We need a pin for each of two hinges on a very heavy door. At each hinge a fixed eye and a door eye, both 25 mm high, sit one above the other. A 2 mm bush flange lies between them, and at the upper hinge another 1 mm of air, so the stacks are 52 and 53 mm high. The fixed eye has a 20 mm reamed bore, and the door's bush runs at 20.04 mm. The lower bush's flange carries the door's weight; the pin takes 4 kN sideways. It goes in from above, must not climb out or turn in the fixed eye, and has to come out again for removing the door. 40 a year.

The door eye pulls on one side only, so the pin works as a short cantilever. At the upper hinge the pull acts about 15.5 mm from the fixed eye: 4,000 × 15.5 = 62 N m, or 79 MPa in a 20 mm pin. Tempered 420 stainless, with a yield of 600 MPa, carries that easily and gives the bronze a hard, rust-resistant surface.

It is turned from bar to 19.98 mm. That slides through both bores and leaves a thin film's room for retaining compound in the fixed eye, which keeps the pin from turning.

A head of 28 x 5 mm stops it from dropping through. Below it are 53.5 mm of grip, enough for the taller stack, then a 19 mm groove for a standard 20 mm circlip that keeps it from climbing. The groove lies beyond the eyes, away from the bending. A 4 mm tail backs the circlip.

The model, in CadQuery:

```python
"""Hinge pin."""

import cadquery as cq

KNUCKLE = (40, 25)
HINGE_BUSH = (20, 24, KNUCKLE[1], 32, 2)
HINGE_PIN, CIRCLIP = (28, 5, 53.5, 4), (19, 1.2, 1.3, 2.6, 4)  # head, grip and tail; groove, thickness, slot, width and lugs of DIN 471 20 x 1.2
RUN = 0.04


def stepped(bore, steps, chamfer=0.3):
    """The profile of a shaft or bush from (diameter, from, to) steps, with broken ends."""
    line = [(d / 2, z) for d, *ends in steps for z in ends]
    (r0, z0), (r1, z1) = line[0], line[-1]
    return [(bore / 2, z0), (r0 - chamfer, z0), (r0, z0 + chamfer), *line[1:-1], (r1, z1 - chamfer), (r1 - chamfer, z1), (bore / 2, z1)]


def make_hinge_pin():
    """It goes in from above and hangs on its head; a circlip keeps it from climbing, and retaining compound from turning in the fixed knuckle."""
    (head, high, grip, tail), (groove, _, slot, *_), d = HINGE_PIN, CIRCLIP, HINGE_BUSH[0] - RUN / 2
    profile = stepped(0, [(d, -grip - slot - tail, -grip - slot), (groove, -grip - slot, -grip), (d, -grip, 0), (head, 0, high)], 1)
    return cq.Workplane("XZ").polyline(profile).close().revolve(360, (0, 0), (0, 1))


result = make_hinge_pin()
```
